Behind the cheeks of a display animal's head, a hoop of 4 mm wire supports the foam but doesn't touch the skull's backbone, a 25.4 mm round tube in the middle plane. This piece links them: it crosses the front of the tube at right angles and meets the hoop's wires about 70 mm out on each side. Weight and wind load the hoop with up to 35 N, shared by the two sides, and 30 such links are needed a year.

A single straight rod laid across the tube reaches both sides of the hoop at once, so one piece and three small welds hold it.

Each side works as an arm of 70 mm with half the load: 17.5 N x 70 mm is 1,225 N mm. Rod of 5 mm has a section modulus of 12.3 mm³, which gives 100 MPa. With the hoop's own 4 mm wire it would be about 195 MPa, too close to the yield of S235 for a tacked joint that shakes whenever the head moves.

The length is 145 mm. Each end runs about 2.5 mm past the centre of the hoop's wire, so the tack has rod on both sides of the crossing, and little is left to press into the foam. The rod is sawn square and painted after welding.

The model, in CadQuery:

```python
"""Wire stay D."""

import cadquery as cq

STRINGER_ROD = 5

WIRE_STAYS = (195, 185, 120, 145, 155)
length = WIRE_STAYS[3]

result = cq.Workplane("XY").circle(STRINGER_ROD / 2).extrude(length)
```
